We need the middle post of a steel pedestal that carries a palletizing robot. It stands between a floor plate and a top plate whose faces are 532 mm apart.

Four upright webs, each 12 mm thick and as high as the post, run from it to the corner legs. Seen from above they leave at 36.4° to either side of the pedestal's long axis, forward and back. They end 38 mm from the centre. All these neighbours are plain structural steel, joined for good and painted afterwards.

At worst the post alone might carry the whole robot with its load, 10.2 kN. Indoors, dusty, sometimes hosed down. 800 a year.

The post has to give four webs a common place to end and hold two plates 532 mm apart. Pipe of S235, sawn square, does both and welds to its neighbours without preparation.

A round section suits webs that arrive at uneven angles, since each meets it squarely. At 76.1 mm across, the closest two webs are 48 mm apart along the surface. That leaves 36 mm between their faces for the welding torch.

The 5 mm wall gives 1,117 mm² of steel. The full 10.2 kN makes only 9 MPa, so the wall is there for welding, not for strength.

Welding both ends shut would trap hot gas. A 6 mm vent is drilled 30 mm below the top, in the middle of one of the wider gaps between webs, where no weld covers it.

Left open, the vent would let in water from a hose, which could not run out below 502 mm and would rust the tube from inside. So once the pedestal has cooled from welding, and before it is machined or painted, the 6 mm hole is filled with a spot of weld.

CAD program (build123d, mm):

```python
"""Centre tube."""

from collections import namedtuple
from math import acos, asin, atan2, cos, hypot, sin
from build123d import *

PEDESTAL_H = 580
LEAD_IN = 0.8
PITCH = {3: 0.5, 4: 0.7, 5: 0.8, 6: 1, 8: 1.25, 10: 1.5, 12: 1.75, 16: 2, 20: 2.5, 24: 3}
CLEAR = {3: 3.4, 4: 4.5, 5: 5.5, 6: 6.6, 8: 9, 10: 11, 12: 13.5, 16: 17.5}
PY = (0, 1, 0)
Cut = namedtuple("Cut", "kind points up d depth pitch", defaults=[None])


def pitch_of(cut):
    return cut.pitch or PITCH.get(cut.d, 0)


FLOOR_PLATE, TOP_PLATE = (1410, 1220, 20), (1120, 930, 30)
FOOT_SEAT = 2
LEG_H = PEDESTAL_H + FOOT_SEAT - FLOOR_PLATE[2] - TOP_PLATE[2]
CENTRE_TUBE_D, CENTRE_TUBE_WALL = 76.1, 5
# The vent is filled with a spot of weld once the pedestal has cooled, before it is machined or painted
CENTRE_TUBE_CUTS = {"vent": Cut("drill", [(0, CENTRE_TUBE_D / 2, LEG_H - 30)], PY, 6, 8)}


def belt(circles, z=0):
    """The outline that runs anticlockwise round circles (x, y, r); a negative r is a hollow, 0 a sharp corner."""
    spans = []
    for (x0, y0, r0), (x1, y1, r1) in zip(circles, [*circles[1:], circles[0]]):
        way = atan2(y1 - y0, x1 - x0) + asin((r0 - r1) / hypot(x1 - x0, y1 - y0))
        out = Vector(sin(way), -cos(way))
        spans.append((Vector(x0, y0, z) + out * r0, Vector(x1, y1, z) + out * r1))
    edges = []
    for (a, b), (c, _) in zip(spans, [*spans[1:], spans[0]]):
        edges.append(Edge.make_line(a, b))
        if (c - b).length > 1e-6:
            edges.append(Edge.make_tangent_arc(b, b - a, c))
    return Wire(edges)


def rounded(corners):
    """The circles of a polygon whose corners are (x, y) or (x, y, radius)."""
    circles = []
    for k, corner in enumerate(corners):
        a, b, c = (Vector(*corners[i % len(corners)][:2]) for i in (k - 1, k, k + 1))
        r = corner[2] if len(corner) > 2 else 0
        u, v = (a - b).normalized(), (c - b).normalized()
        centre = b + (u + v).normalized() * (r / sin(acos(u.dot(v)) / 2)) if r else b
        circles.append((centre.X, centre.Y, r if v.cross(u).Z > 0 else -r))
    return circles


def rod(d, z0, z1, at=(0, 0)):
    return Solid.make_cylinder(d / 2, abs(z1 - z0), Plane((at[0], at[1], min(z0, z1))))


def spun(corners, at=(0, 0)):
    """The section (r, z) or (r, z, radius), revolved about an upright axis."""
    return Pos(at[0], at[1]) * Solid.revolve(Plane.XZ * Face(belt(rounded(corners))), 360, Axis.Z)


def aim(point, up):
    return Plane(point, z_dir=up).location


def drill_depth(cut):
    """How deep the drill's full diameter goes."""
    return cut.depth + {"tap": 2 * pitch_of(cut), "ream": 2}.get(cut.kind, 0)


def drill_size(cut):
    return {"tap": round(cut.d - pitch_of(cut), 1), "ream": cut.d - 0.3, "jig ream": cut.d - 0.3, "sunk": CLEAR.get(cut.d)}.get(cut.kind, cut.d)


def cutter(cut):
    """What one machined feature takes away, with its mouth at the origin."""
    r, core, deep = cut.d / 2, drill_size(cut) / 2, drill_depth(cut)
    point = [(0, -deep - 0.6 * core), (core, -deep)]
    if cut.kind in ("tap", "ream"):
        return spun([*point, (core, -cut.depth), (r, -cut.depth), (r, 0), (0, 0)])
    if cut.kind == "jig ream":
        return spun([*point, (r, -deep), (r, 0), (0, 0)])
    if cut.kind == "sunk":  # ISO 10642
        return spun([*point, (core, core - 1.12 * cut.d), (1.12 * cut.d, 0), (0, 0)])
    if cut.kind == "drill":
        return spun([*point, (core, 0), (0, 0)])
    if cut.kind == "seat":
        return spun([(0, -cut.depth), (r, -cut.depth), (r, -LEAD_IN), (r + LEAD_IN, 0), (0, 0)])
    return rod(cut.d, -cut.depth, 0)


def machined(cuts):
    """Takes the seats, pockets, grooves and holes out of the part that is being built."""
    for cut in cuts.values():
        if cut.kind != "face":
            tool = cutter(cut)
            add([aim(point, cut.up) * tool for point in cut.points], mode=Mode.SUBTRACT)


with BuildPart() as tube:
    with BuildSketch():
        Circle(CENTRE_TUBE_D / 2)
        Circle(CENTRE_TUBE_D / 2 - CENTRE_TUBE_WALL, mode=Mode.SUBTRACT)
    extrude(amount=LEG_H)
    machined(CENTRE_TUBE_CUTS)

result = tube.part
```
